Bolts hold a bench robot down through this part, and the rest of its base is built on top. The datum is the centre of the bolt pattern, x pointing forward.

1. Bench: M8 threads at x ±50, y ±90 mm; Ø6 dowels at x 0, y ±90. The part lies flat on the bench and stays within 125 mm of the datum in x and y.
2. Upright: 12 mm thick, x 70 to 82, with M5 threads in its lower edge at x 76, y 0 and ±50.
3. Side plates: 12 mm thick, centred on y ±76, with M5 threads at x 35, -10 and -55. The M5 × 16 screws must go 11.5 mm into all these edges.
4. A cover bracket on top takes two M4 screws at x -71.7, y ±18, 7 mm deep.
5. The arm tips the base with up to 240 N·m.
6. We need 150 a year in a dusty workshop.

Flat on the bench, the plate can't have a screw head standing out below. The M5 screws therefore come from underneath in counterbores 5.5 mm deep, for heads of 5 mm. With the 4.5 mm that the heads grip, that makes the plate 10 mm thick. It is milled from 6061-T6 plate and anodised.

It measures 200 by 200 mm, from x -108 to 92, so the bolts at y ±90 keep 10 mm to the edge. Their Ø13 heads clear the side plates by 1.5 mm.

Tipping forward over the front edge, 240 N·m pulls on the two rear bolts, 142 mm away, with 845 N each. The force crosses 14 mm from side plate to bolt. Over a strip 30 mm wide that bends the plate with 845 × 14 / 500 = 24 MPa, which 6061-T6 carries easily. The bracket's M4 threads go right through. The two front corners are cut off by 18 mm.

CAD program (build123d, mm):

```python
"""Base foot. The brief's datum, the centre of the bolt pattern, lies at x = -175 here; the underside lies on z = 0."""

import math
from functools import cache
from build123d import *

BOND = 0.025  # glue line of a machined seat
CLEARANCE = {2.5: 2.9, 3: 3.4, 4: 4.5, 5: 5.5, 6: 6.6, 8: 9}
COUNTERBORE = {2.5: 5, 3: 6, 4: 7.5, 5: 9.5, 6: 11}
RIM_HEIGHT = 4
FLANGE_THICKNESS = 12
PLUG_SEAT = -2
JOINT_GAP = 1.5  # between housing and output flange
CAP_SCREW_INSET = 7
CAP_SCREW_ANGLE = 54
SHIM = 0.2
BEARING_NIP = 0.2
CASE_FLANGE = 8
CASE_RIM = 1.6
CASE_WALL = 2.5
GENERATOR_HUB = 4.5
BEARING_LIP = 1.5
TUBE_BEARING_SINK = 3
MAGNET_OVERHANG = 1.5
SEAT_THICKNESS = 4
BRAKE_EAR = 2
STANDOFF_LENGTH = 22
ENCODER_THICKNESS = 2.2
ENCODER_COLLAR = 3.5
ENCODER_GAP, ENCODER_PLAY = 1.4, 0.3  # from the board: a read head of 0.9 and a feeler of 0.5
BOARD_THICKNESS = 1.6
GRIP_THICKNESS = 5
GRIP_ROOM = 15


class Module:
    """The sizes of one drive. The heights along its axis follow from the stack of parts, from the output face back."""

    def __init_subclass__(s):
        s.R = s.DIAMETER / 2
        s.NECK_R = s.RIM_R - RIM_HEIGHT
        s.FLANGE_BACK = s.OUTPUT - FLANGE_THICKNESS
        s.FRONT = s.FLANGE_BACK - JOINT_GAP
        s.ROLLER_FRONT = s.FRONT - s.RETAINER
        s.ROLLER_BACK = s.ROLLER_FRONT - s.ROLLER[2]
        s.CASE_SEAT, s.CASE_FLOOR, s.CASE_R = s.ROLLER_FRONT - CASE_FLANGE, s.ROLLER_BACK - CASE_WALL, s.ROLLER[1] / 2 + CASE_RIM
        s.CUP_FACE = s.ROLLER_BACK - s.LOCK_RING - 1
        s.HUB_BACK = s.CUP_FACE + SHIM
        s.GRIP_SEAT = s.OUTPUT + PLUG_SEAT - GRIP_ROOM - GRIP_THICKNESS
        s.CUP_FLOOR = s.CUP_FACE - s.CUP_BOSS_THICKNESS
        s.SPLINE_FRONT = s.CUP_FACE - s.CUP_DEPTH
        s.SPLINE_BACK = s.SPLINE_FRONT - s.SPLINE_WIDTH
        s.SHAFT_FACE = s.SPLINE_BACK - GENERATOR_HUB
        s.WEB_FRONT, s.NOSE_BEARING_BACK = s.SHAFT_FACE - BEARING_NIP, s.SHAFT_FACE - s.NOSE_BEARING[2]
        s.WEB_BACK = s.NOSE_BEARING_BACK - BEARING_LIP
        s.LIP_R, s.PLATE_SCREW_R = s.NOSE_BEARING[1] / 2 - BEARING_LIP, s.NOSE_BEARING[1] / 2 + 3
        s.STACK_FRONT = s.WEB_BACK - 1 - s.WINDING
        s.STACK_BACK = s.STACK_FRONT - s.STACK
        s.ROTOR_FRONT, s.ROTOR_BACK = s.STACK_FRONT + MAGNET_OVERHANG, s.STACK_BACK - MAGNET_OVERHANG
        s.STATOR_BORE_R = s.STATOR_R + BOND
        s.TAIL_BEARING_BACK = s.REAR + 1
        s.TAIL_BEARING_FRONT = s.TAIL_BEARING_BACK + s.TAIL_BEARING[2]
        s.SEAT_BACK = s.REAR - SEAT_THICKNESS
        s.KEY_MIDDLE = s.SEAT_BACK - 7
        s.BRAKE_SEAT_R, s.JOURNAL_R = s.TAIL_BEARING[0] / 2 - 0.5, s.TUBE_BEARING[0] / 2
        s.BOARD_FRONT = s.SEAT_BACK - BRAKE_EAR - STANDOFF_LENGTH
        s.BOARD_BACK = s.BOARD_FRONT - BOARD_THICKNESS
        s.SHAFT_END = s.BOARD_FRONT + ENCODER_GAP + ENCODER_THICKNESS + ENCODER_PLAY
        s.TUBE_BEARING_BACK = s.SHAFT_END + TUBE_BEARING_SINK
        s.TUBE_BEARING_FRONT = s.TUBE_BEARING_BACK + s.TUBE_BEARING[2]
        s.TUBE_END = s.BOARD_BACK - ENCODER_GAP - ENCODER_THICKNESS - ENCODER_COLLAR
        s.LEDGE = s.SEAT_BACK - s.PILLAR
        reach, turn = s.REAR_R - CAP_SCREW_INSET, math.radians(CAP_SCREW_ANGLE)
        s.PILLAR_SPOTS = [(x, side * reach * math.sin(turn)) for x in (reach * math.cos(turn), -s.BULGE - reach * math.cos(turn)) for side in (1, -1)]


class LARGE(Module):
    NAME, DIAMETER, INPUT, OUTPUT, SEAM, END = "Large", 116, 83, 73, -49, -108
    REAR_R, BULGE, WAIST = 49, 21, (-2, 27)  # the rear is a stadium, drawn out toward the port
    RING_R, RING_SCREW_R, RIM_R, PIN_R, PIN_D = 60.5, 57.5, 50, 42, 5
    FLANGE_SCREW, FLANGE_SCREW_R, HUB_DOWEL = (4, 16), 36, (5, 10)
    PORT_WAIST, PORT_TIP = (-55, 54.5), (-33, 46.5)  # x and radius of the port's outline
    PORT_SEAT, PORT_SPIGOT_R, PORT_GROOVE, PORT_SCREW, PORT_SCREW_R, PORT_GRIP = -54, 35, 10, (5, 20), 29, 12
    CHANNEL_X, CHANNEL_D, REAR, PILLAR = -53, 11, -54, 40
    RETAINER, RETAINER_R, RETAINER_SCREW, RETAINER_SCREW_R = 9, 55, (4, 20), 50
    ROLLER, ROLLER_PITCH, ROLLER_D = (60, 90, 13), 74.2, 4.9  # crossed roller bearing
    HUB_R, HUB_SHOULDER_R, HUB_HOLLOW_R, LOCK_RING, LOCK_RING_R = 40, 33.5, 19, 5, 36
    SPLINE_R, SPLINE_WIDTH, SPLINE_SCREW, SPLINE_SCREW_R, GEAR_PITCH = 42.5, 10, (4, 16), 37.5, 63.5  # strain wave gear size 25
    SPLINE_PILOT_R, CASE_FOOT = 33.5, 11
    CUP_DEPTH, CUP_BOSS_R, CUP_BOSS_THICKNESS, CUP_BORE_R, CUP_SCREW, CUP_SCREWS, CUP_SCREW_R = 21.8, 20, 5.3, 10, (5, 16), 8, 15
    GENERATOR_SCREW, GENERATOR_SCREW_R, GENERATOR_GRIP, NOSE_R = (3, 14), 14, 8, 10.5
    NOSE_BEARING, TAIL_BEARING, TUBE_BEARING = (35, 47, 7), (25, 37, 7), (15, 21, 4)  # 6807, 6805, 6702
    SHAFT_BORE_R, TUBE_R, TUBE_BORE_R = 9, 8, 6
    STATOR_R, STACK, WINDING, STATOR_GAP_R, ROTOR_BORE_R, ROTOR_SCREW_R = 35, 20, 5, 25.5, 20, 17
    BRAKE_R, BRAKE_LENGTH, SINK_SCREW_Y = 29, 16, 40
    RATED, PEAK, SPEED = 115, 217, 120  # 1.38 N m x 120 x 70%, under the gear's permitted average of 140; the gear's repeated peak


BASE_WIDTH, FOOT, FOOT_THICKNESS, FOOT_CORNER = 164, 200, 10, 20
FOOT_BOLT, FOOT_BOLT_PITCH, FOOT_BOLT_X, FOOT_DOWEL_D = (8, 20), (100, 180), -175, 6
UPRIGHT_FRONT = -93
UPRIGHT_THICKNESS = 12
SIDE_THICKNESS = 12
SLOPE_TOP = 177
COVER_THICKNESS = 3.04
BASE_SCREW, BASE_GRIP = (5, 16), 4.5
UPRIGHT_SCREW_Y, SIDE_SCREW_STEPS, SIDE_SCREW_SHIFT = (-50, 0, 50), (25, 70, 115), 10
CLEAT_SCREW, CLEAT_SCREW_Y, CLEAT_SCREW_H = (4, 12), 18, 21
UPRIGHT_BACK = UPRIGHT_FRONT - UPRIGHT_THICKNESS
FOOT_X = -LARGE.INPUT - FOOT / 2
SIDE_Y = (BASE_WIDTH - SIDE_THICKNESS) / 2
SIDE_LEG = SLOPE_TOP - COVER_THICKNESS * math.sqrt(2) - FOOT_THICKNESS
UP, DOWN = (Align.CENTER, Align.CENTER, Align.MIN), (Align.CENTER, Align.CENTER, Align.MAX)
FLIP = Rot(180, 0, 0)


def seats(spots, z, flip=False):
    """Places at height z that look up, or down if flipped."""
    return [Pos(x, y, z) * (FLIP if flip else Rot()) for x, y in spots]


def bored(d, depth):
    Cylinder(d / 2, depth, align=DOWN, mode=Mode.SUBTRACT)


def screw_seat(d, grip, room):
    """Clearance hole under the place where a head bears, and its counterbore above it."""
    Cylinder(CLEARANCE[d] / 2, grip, align=DOWN, mode=Mode.SUBTRACT)
    Cylinder(COUNTERBORE[d] / 2, room, align=UP, mode=Mode.SUBTRACT)


FOOT_BOLTS = [(FOOT_BOLT_X + i * FOOT_BOLT_PITCH[0] / 2, j * FOOT_BOLT_PITCH[1] / 2) for i in (-1, 1) for j in (-1, 1)]
FOOT_DOWELS = [(FOOT_BOLT_X, j * FOOT_BOLT_PITCH[1] / 2) for j in (-1, 1)]
FOOT_SCREWS = [(UPRIGHT_FRONT - UPRIGHT_THICKNESS / 2, y) for y in UPRIGHT_SCREW_Y] + [(UPRIGHT_BACK - step - SIDE_SCREW_SHIFT, j * SIDE_Y) for step in SIDE_SCREW_STEPS for j in (-1, 1)]
FOOT_CLEAT_SPOTS = [(UPRIGHT_BACK - SIDE_LEG + CLEAT_SCREW_H, j * CLEAT_SCREW_Y) for j in (-1, 1)]


@cache
def make_base_foot():
    with BuildPart() as foot:
        with BuildSketch() as plan:
            with Locations((FOOT_X, 0)):
                Rectangle(FOOT, FOOT)
            chamfer(plan.vertices().group_by(Axis.X)[-1], FOOT_CORNER - 2)
        extrude(amount=FOOT_THICKNESS)
        for spots, d in ((FOOT_BOLTS, CLEARANCE[FOOT_BOLT[0]]), (FOOT_DOWELS, FOOT_DOWEL_D), (FOOT_CLEAT_SPOTS, CLEAT_SCREW[0])):
            with Locations(*seats(spots, FOOT_THICKNESS)):
                bored(d, FOOT_THICKNESS)
        with Locations(*seats(FOOT_SCREWS, FOOT_THICKNESS - BASE_GRIP, flip=True)):
            screw_seat(BASE_SCREW[0], BASE_GRIP, FOOT_THICKNESS)
    return foot.part


result = make_base_foot()
```
